A servo's upper shell closes over its gears, holds the output shaft's upper bearing and fixes the servo to a panel. With heights from the servo's floor and y from the case's middle, it meets the body at 25.2 (outline 40.7×20.2 mm, lip 0.9 high and 0.6 in from the edge), sits on the panel at 27.1 with four 4.6 mm holes at 49×10, ends below the horn at 39.5, and takes four 2 mm screws at ±7.65, ±17.9 with tips at 31.4. The 6×10×2.5 bearing starts at 36.0, y 10.35, and brings 115 N sideways; 1.5 mm gear pins end at 35.6 (y −0.9) and 36.9 (y −10.2), their gears' hubs at 33.35 (in a 4.4 mm recess) and 35.5, the wheels reach 17.2 mm across on the output axis up to 31.8 and 15 mm on the first pin up to 35.55, and a nub 2.0 mm wide and of 7.1 mm radius, topping out at 35.0, must stop 95° either side of +y against 0.64 N m; yearly need, 100,000.

Bearing and panel lugs are in one piece, so the 115 N reaches the panel without crossing a joint. The shell is moulded in PBT-GF30, which is stiff enough for the bearing seat and lets the screws form their own thread.

The seat is 9.97 mm, a light press on the bearing, and ends in a shoulder cut back to clear the inner ring. Bosses come down to 0.2 mm above each gear's hub: they steady the pins in 1.5 mm sockets and limit the gears' end float. The first boss is 4.0 mm across, so that it enters the gear's recess.

Two stop shoulders, 1.6 mm thick, hang from the roof, each with a buttress behind it. The nub meets them at about 6 mm radius, or 105 N. The lugs are 2.6 mm thick with a rib along the middle, and the holes are open at the ends through 2.7 mm slots. Screw pilots are 1.65 mm.

CAD program (build123d, mm):

```python
"""Top case."""

import math
from collections import namedtuple
from build123d import *

CASE_L, CASE_W, CASE_H = 40.7, 20.2, 39.4
CORNER_R = 1.0
DRAFT = 0.6
UPPER_SEAM = 25.2
SEAM_GAP = 0.1  # the top case seats on the lip, under the screws
WALL, SIDE_WALL = 1.25, 1.15  # roof and sides of the top case
LIP_INSET = 0.6
LIP_H = 0.9
LIP_PLAY = 0.06
LIP_TOP = UPPER_SEAM + LIP_H
LEAD_IN = 0.3  # chamfer at seats and sockets
LUG_SPAN, LUG_W, LUG_Z, LUG_T, LUG_R = 54.6, 17.4, 27.1, 2.6, 1.0
LUG_TOP = LUG_Z + LUG_T
MOUNT_PITCH_Y, MOUNT_PITCH_X, MOUNT_D, MOUNT_SLOT = 49, 10, 4.6, 2.7
LUG_RIB_W, LUG_RIB_H, LUG_RIB_END = 1.7, 0.8, 24.0
TOP_Z, LEDGE_Z, SHOULDER_MID_Z = 37.2, 34.1, 35.9
SHOULDER_BEVEL_Y, SHOULDER_BEVEL_Z, SHOULDER_R = 17.2, 35.2, 0.4
BAND_W, BAND_DRAFT, BAND_END_Y, BAND_END_Z = 17.6, 4, 18.9, 34.9
BAND_RISE = 2.5  # degrees, from the middle of the case toward the motor end
SCALLOP_R, SCALLOP_TOP_Y, SCALLOP_SLOPE = 34, -14.1, 38
PLATE_Z = 37.6
WAVE = [(0, 0.45), (4.0, 1.6), (7.6, 0.35)]  # troughs and crest of the plate's front edge, one side
BOSS_FOOT_D, BOSS_CONE_D, BOSS_CONE_Z, BOSS_STEP_D = 14.5, 11.3, 39.0, 10.3
LABEL_W, LABEL_L, LABEL_Y, LABEL_R, LABEL_PLAY, RECESS_DEPTH = 15.7, 10.7, -7.0, 0.8, 0.1, 0.15
CEILING_Z, VAULT_W, OUTPUT_ROOM_R = 36.3, 15.4, 9.0
DECK_Z, DECK_T = 23.0, 1.6
DECK_UNDER = DECK_Z - DECK_T
SCREW_X = 7.65
SCREW_Y = 17.9
SCREW_CLEAR_D, SCREW_PILOT_D = 2.2, 1.65
SCREW_PILOT_ENDS = {-SCREW_Y: 32.6, SCREW_Y: 34.6}  # cored to near the shoulders
SCREW_BOSS_R = 2.0
CORNERS = [(sx * SCREW_X, sy * SCREW_Y) for sx in (-1, 1) for sy in (-1, 1)]
PIN_CENTRES, OUTPUT_CENTRES = 9.3, 11.25
OUTPUT_Y = CASE_L / 2 - 10
CENTRE_Y = OUTPUT_Y - OUTPUT_CENTRES
MOTOR_Y = CENTRE_Y - PIN_CENTRES
END_FLOAT = 0.2
WHEEL_GAP = 0.45
FIRST_WHEEL_T, SECOND_WHEEL_T, OUTPUT_WHEEL_T, THIRD_WHEEL_T = 1.0, 1.7, 4.9, 3.3
FIRST_Z = DECK_Z + 0.3
SECOND_Z = FIRST_Z + FIRST_WHEEL_T + WHEEL_GAP
THIRD_Z = SECOND_Z + SECOND_WHEEL_T + WHEEL_GAP  # the output wheel begins here too
THIRD_WHEEL_Z = THIRD_Z + OUTPUT_WHEEL_T + WHEEL_GAP
GEAR_TOP = THIRD_WHEEL_Z + THIRD_WHEEL_T
SECOND_H = GEAR_TOP - SECOND_Z - 0.05
THIRD_HUB_DROP = 2.2
PIN_D = 1.5
CENTRE_PIN_L = 13.8
SHORT_PIN_L = 9.8
PIN_ROOM = 0.1
CENTRE_PIN_Z, SHORT_PIN_Z = DECK_UNDER + 0.4, 27.1
PIN_BOSS_D = 3.3
TOP_BOSS_D = 4.0
Bearing = namedtuple("Bearing", "bore outside width inner_ring outer_ring")
UPPER_BEARING = Bearing(6, 10, 2.5, 7.0, 8.8)
UPPER_BEARING_Z = GEAR_TOP + WHEEL_GAP
BEARING_PRESS = 0.03
NUB_W = 2.0
TRAVEL = 95
STOP_T, STOP_Z, BUTTRESS_R, BUTTRESS_T, BUTTRESS_L = 1.6, THIRD_WHEEL_Z, 6.8, 1.0, 2.5
UP = (Align.CENTER, Align.CENTER, Align.MIN)


def level(z):
    return Plane.XY.offset(z)


def lean(height, angle=DRAFT):
    return height * math.tan(math.radians(angle))


def corners(z, radius):
    """The case's four corners at height z, as far in as radius round the screws."""
    with BuildSketch(level(z)) as outline:
        with Locations(*[(x + math.copysign(radius, x), y + math.copysign(radius, y)) for x, y in CORNERS]):
            RectangleRounded(4 * radius, 4 * radius, radius)
    return outline.sketch


def plan(z, inset=0.0, boss_r=0.0):
    """The case's outline at height z, moved in by inset; with boss_r, less the four screw bosses."""
    with BuildSketch(level(z)) as outline:
        RectangleRounded(CASE_W - 2 * inset, CASE_L - 2 * inset, max(CORNER_R - inset, 0.5))
        if boss_r:
            add(corners(0, boss_r), mode=Mode.SUBTRACT)
    return outline.sketch


def drafted(sketch, height, angle=DRAFT):
    """A level sketch drawn up (or down, if height is negative), its sides leaning in by angle."""
    start = Plane((0, 0, sketch.vertices()[0].Z), z_dir=(0, 0, math.copysign(1, height)))
    prisms = []
    for outline in sketch.faces():
        with BuildPart() as prism:
            extrude(outline, abs(height), dir=start.z_dir)
            draft([face for face in prism.faces() if abs(face.normal_at().Z) < 0.5], start, angle)
        prisms += prism.solids()
    return Part(prisms)


def half_section(points, y=0.0):
    """A closed (radius, z) outline, to be revolved about the upright axis at y."""
    with BuildSketch(Plane.XZ.offset(-y)) as section:
        Polygon(*points, align=None)
    return section.sketch


def upright(y):
    return Axis((0, y, 0), (0, 0, 1))


def socket(diameter, mouth, floor, y=0.0):
    """Half section of a straight hole from mouth to floor, with its lead-in."""
    r, way = diameter / 2, math.copysign(1, floor - mouth)
    return half_section([(0, mouth), (r + LEAD_IN / 2, mouth), (r, mouth + way * LEAD_IN), (r, floor), (0, floor)], y)


def shoulder_profile(drop=0.0):
    """Side view of the top case's shoulders, or of the ceiling that lies drop under them."""
    end = CASE_L / 2
    with BuildSketch(Plane.YZ) as profile:
        with BuildLine():
            ThreePointArc((0, TOP_Z - drop), (-end / 2, SHOULDER_MID_Z - drop), (-end, LEDGE_Z - drop))
            Polyline((-end, LEDGE_Z - drop), (-end - 1, DECK_Z), (end + 1, DECK_Z), (end, SHOULDER_BEVEL_Z - 1.2 * drop),
                     (SHOULDER_BEVEL_Y - 0.3 * drop, TOP_Z - drop), (0, TOP_Z - drop))
        make_face()
    return profile.sketch


def scallop_section(top, drop=0.0):
    """Half section of the cone that ends the band at the motor end."""
    def radius(z):
        return SCALLOP_R + lean(TOP_Z + lean(-SCALLOP_TOP_Y, BAND_RISE) - z, 90 - SCALLOP_SLOPE) - drop / math.sin(math.radians(SCALLOP_SLOPE))

    return half_section([(0, LUG_TOP), (radius(LUG_TOP), LUG_TOP), (radius(top), top), (0, top)], SCALLOP_TOP_Y + SCALLOP_R)


def lug_outline():
    with BuildSketch(level(LUG_Z)) as lugs:
        RectangleRounded(LUG_W, LUG_SPAN, LUG_R)
        with GridLocations(MOUNT_PITCH_X, MOUNT_PITCH_Y, 2, 2):
            Circle(MOUNT_D / 2, mode=Mode.SUBTRACT)
        with GridLocations(MOUNT_PITCH_X, LUG_SPAN, 2, 2):
            Rectangle(MOUNT_SLOT, MOUNT_D, mode=Mode.SUBTRACT)
    return lugs.sketch


LABEL_FACE = Pos(0, LABEL_Y, TOP_Z + lean(-LABEL_Y, BAND_RISE)) * Rot(-BAND_RISE, 0, 0)


def top_band():
    """The raised band: label face, scallop, and the wavy plate round the boss."""
    foot, end = LEDGE_Z - 1, CASE_L / 2
    end_slope = (end - BAND_END_Y) / (PLATE_Z - BAND_END_Z)
    with BuildPart() as band:
        with BuildSketch(Plane.YZ):
            Polygon((-end, foot), (end, foot), (end, TOP_Z), (0, TOP_Z), (-end, TOP_Z + lean(end, BAND_RISE)), align=None)
        extrude(amount=CASE_W, both=True)
        with BuildSketch(level(TOP_Z)):
            with BuildLine():
                wave = [(-x, y) for x, y in WAVE[:0:-1]] + WAVE
                for a, b in zip(wave, wave[1:]):
                    Spline(a, b, tangents=[(1, 0), (1, 0)])
                Polyline(wave[-1], (CASE_W, wave[-1][1]), (CASE_W, end), (-CASE_W, end), (-CASE_W, wave[0][1]), wave[0])
            make_face()
        extrude(amount=PLATE_Z - TOP_Z)
        with BuildSketch(Plane.XZ):
            half_foot, half_top = (BAND_W / 2 + lean(PLATE_Z - z, BAND_DRAFT) for z in (foot, CASE_H))
            Polygon((-half_foot, foot), (half_foot, foot), (half_top, CASE_H), (-half_top, CASE_H), align=None)
        extrude(amount=CASE_L, both=True, mode=Mode.INTERSECT)
        revolve(scallop_section(CASE_H), upright(SCALLOP_TOP_Y + SCALLOP_R), mode=Mode.INTERSECT)
        with BuildSketch(Plane.YZ):
            Polygon((BAND_END_Y, PLATE_Z), (BAND_END_Y + end_slope * (PLATE_Z - foot), foot), (CASE_L, foot), (CASE_L, PLATE_Z), align=None)
        extrude(amount=CASE_W, both=True, mode=Mode.SUBTRACT)
    return band.part


def gear_room():
    """The hollow of the top case."""
    end, under_label = CASE_L / 2, TOP_Z - WALL + 0.05
    with BuildPart() as ceiling:
        with BuildSketch(Plane.YZ):
            Polygon((-end, LUG_TOP + 1), (end, LUG_TOP + 1), (end, LUG_TOP + 2), (BAND_END_Y - 1.1, CEILING_Z), (2.5, CEILING_Z),
                    (1.5, under_label), (0, under_label), (-end, under_label + lean(end, BAND_RISE)), align=None)
        extrude(amount=VAULT_W / 2, both=True)
        revolve(scallop_section(PLATE_Z, WALL), upright(SCALLOP_TOP_Y + SCALLOP_R), mode=Mode.INTERSECT)
        extrude(shoulder_profile(WALL), CASE_W, both=True)
    with BuildPart() as room:
        add(drafted(plan(LIP_TOP, SIDE_WALL, SCREW_BOSS_R), PLATE_Z - LIP_TOP))
        add(ceiling.part, mode=Mode.INTERSECT)
        with Locations((0, OUTPUT_Y, LIP_TOP)):
            Cone(OUTPUT_ROOM_R + lean(STOP_Z - LIP_TOP), OUTPUT_ROOM_R, STOP_Z - LIP_TOP, align=UP)
    return room.part


def lug_plate():
    """Both lugs and their ribs, in one plate that the gear room parts."""
    with BuildPart() as plate:
        extrude(lug_outline(), LUG_T)
        chamfer(plate.faces().sort_by(Axis.Z)[-1].edges(), 0.15)
        with BuildSketch(level(LUG_TOP)):
            SlotOverall(2 * LUG_RIB_END, LUG_RIB_W, rotation=90)
        extrude(amount=LUG_RIB_H)
        fillet(plate.faces().sort_by(Axis.Z)[-1].edges(), 0.3)
    return plate.part


seam = UPPER_SEAM + SEAM_GAP
seat_r, seat_top = (UPPER_BEARING.outside - BEARING_PRESS) / 2, UPPER_BEARING_Z + UPPER_BEARING.width
with BuildPart() as case:
    # walls and shoulders
    walls = drafted(plan(LUG_Z), CASE_H - LUG_Z)
    add(walls)
    extrude(shoulder_profile(), CASE_W, both=True, mode=Mode.INTERSECT)
    fillet([e for e in case.edges() if e.bounding_box().min.Z > LEDGE_Z - 0.5 and e.bounding_box().size.X < CASE_W / 2], SHOULDER_R)
    extrude(plan(seam), LUG_Z - seam)
    add(top_band() & walls)
    # round boss and label recess
    revolve(half_section([(0, PLATE_Z), (BOSS_FOOT_D / 2, PLATE_Z), (BOSS_CONE_D / 2, BOSS_CONE_Z), (BOSS_STEP_D / 2, BOSS_CONE_Z),
                          (BOSS_STEP_D / 2, CASE_H - 0.1), (BOSS_STEP_D / 2 - 0.1, CASE_H), (0, CASE_H)], OUTPUT_Y), upright(OUTPUT_Y))
    with BuildSketch(Plane(LABEL_FACE).offset(-RECESS_DEPTH)):
        RectangleRounded(LABEL_W + 2 * LABEL_PLAY, LABEL_L + 2 * LABEL_PLAY, LABEL_R + LABEL_PLAY)
    extrude(amount=1, dir=(0, 0, 1), mode=Mode.SUBTRACT)
    # lugs with their ribs
    add(lug_plate())
    # room for the gears and rebate for the middle case's lip
    add(gear_room(), mode=Mode.SUBTRACT)
    extrude(plan(seam, LIP_INSET - LIP_PLAY), LIP_TOP - seam, mode=Mode.SUBTRACT)
    # two buttressed stop shoulders for the output gear's nub
    with BuildSketch(level(STOP_Z), mode=Mode.PRIVATE) as stops:
        for side in (-1, 1):
            with Locations(Pos(0, OUTPUT_Y) * Rot(0, 0, 90 + side * TRAVEL) * Pos(0, side * (NUB_W + STOP_T) / 2)):
                with Locations((seat_r + 0.2, 0)):
                    Rectangle(CASE_W / 2 - seat_r - 1, STOP_T, align=(Align.MIN, Align.CENTER))
                with Locations((BUTTRESS_R, side * BUTTRESS_L / 2)):
                    Rectangle(BUTTRESS_T, STOP_T + BUTTRESS_L)
    add(drafted(stops.sketch, CEILING_Z + 0.3 - STOP_Z, -DRAFT))
    # bearing seat, clear of the inner ring
    revolve(half_section([(0, UPPER_BEARING_Z), (seat_r + 1.0, UPPER_BEARING_Z), (seat_r + 1.2, TOP_Z - 0.5), (0, TOP_Z - 0.5)], OUTPUT_Y), upright(OUTPUT_Y))
    revolve(socket(2 * seat_r, UPPER_BEARING_Z, seat_top, OUTPUT_Y), upright(OUTPUT_Y), mode=Mode.SUBTRACT)
    with Locations((0, OUTPUT_Y, seat_top)):
        Cylinder(UPPER_BEARING.outer_ring / 2, 0.1, align=UP, mode=Mode.SUBTRACT)
        Cylinder(UPPER_BEARING.bore / 2 + 0.15, CASE_H - seat_top, align=UP, mode=Mode.SUBTRACT)
    # round sockets for both pins, in bosses that limit the gears' end float
    for y, mouth, floor, boss_d in ((CENTRE_Y, GEAR_TOP - THIRD_HUB_DROP + END_FLOAT, CENTRE_PIN_Z + CENTRE_PIN_L + PIN_ROOM, TOP_BOSS_D),
                                    (MOTOR_Y, SECOND_Z + SECOND_H + END_FLOAT, SHORT_PIN_Z + SHORT_PIN_L + PIN_ROOM, PIN_BOSS_D)):
        with Locations((0, y, mouth)):
            boss_h = CEILING_Z + 0.4 - mouth
            Cone(boss_d / 2, boss_d / 2 + lean(boss_h, 1), boss_h, align=UP)
            Cylinder(PIN_D / 2, floor - mouth, align=UP, mode=Mode.SUBTRACT)
        chamfer(case.edges(Select.LAST).group_by(Axis.Z)[0], LEAD_IN / 2)
    # pilot holes for the case screws
    for x, y in CORNERS:
        with Locations((x, y, LIP_TOP)):
            Cylinder(SCREW_PILOT_D / 2, SCREW_PILOT_ENDS[y] - LIP_TOP, align=UP, mode=Mode.SUBTRACT)
            Cone(SCREW_CLEAR_D / 2, SCREW_PILOT_D / 2, 0.6, align=UP, mode=Mode.SUBTRACT)

result = case.part
```
